The column of a bench printing press is held between two of these plates, which stand on the cross member of its base. Heights are from the bench, distances forward or back from the cross member's axis.

- Cross member: steel tube 40 x 40 mm, lying on the bench from side to side.
- Column: steel tube 40 x 40 mm, standing on top of the cross member, on its axis. One plate goes on its left side and one on its right.
- Two M8 bolts pass through both plates and the column, on the axis, at heights of 90 and 150 mm.
- A beam crosses above the plates; its underside is at 172 mm.
- Squeegee, platen and screen together tip the column forwards with about 60 N m on each plate.
- Indoor use. 16,000 pieces a year.

Each plate has to carry 60 N m from the bolts down into the cross member. I use 4 mm S235, pierced and blanked in a compound die, then welded on and powder-coated.

The plate is 52 mm wide at the bolts and ends at 166 mm, under the beam. The weakest section is through the lower 9 mm hole. Its modulus is about 1,790 mm³, so it bears about 33 MPa.

At the foot the plate is notched over the tube. It sits across the 40 mm top face, and an 18 mm wide toe runs down the front face to the bench. The weld can therefore follow two faces at right angles, on the side towards which the column tips. Above the toe the front edge slopes back to the plate's upper width between heights of 50 and 90 mm, with 20 mm radii so that there is no sharp corner in the loaded edge.

The part in build123d (millimetres):

```python
"""Upright."""

from build123d import *

PLATE = 4
M8_HOLE = 9
SQUARE = (40, 40, 2.5)
UPRIGHT_W, UPRIGHT_H, UPRIGHT_TOE = 52, 166, 38
COLUMN_BOLTS_Z = (90, 150)
UPRIGHT_OUTLINE = [(-UPRIGHT_TOE, 0, 3), (-SQUARE[0] / 2, 0, 2), (-SQUARE[0] / 2, SQUARE[1], 2), (UPRIGHT_W / 2, SQUARE[1], 2),
                   (UPRIGHT_W / 2, UPRIGHT_H, 5), (-UPRIGHT_W / 2, UPRIGHT_H, 5), (-UPRIGHT_W / 2, 90, 20), (-UPRIGHT_TOE, 50, 20)]


def outline(corners):
    with BuildSketch() as shape:
        Polygon(*[c[:2] for c in corners], align=None)
        for x, y, r in corners:
            fillet(shape.vertices().sort_by_distance((x, y, 0))[0], r)
    face = shape.face()
    return face if face.normal_at().Z > 0 else -face


corners = UPRIGHT_OUTLINE
thickness = PLATE
holes = [(0, z) for z in COLUMN_BOLTS_Z]
d = M8_HOLE

with BuildPart() as plate:
    extrude(outline(corners), thickness)
    for at in holes:
        with Locations(at):
            Hole(d / 2)

result = plate.part
```
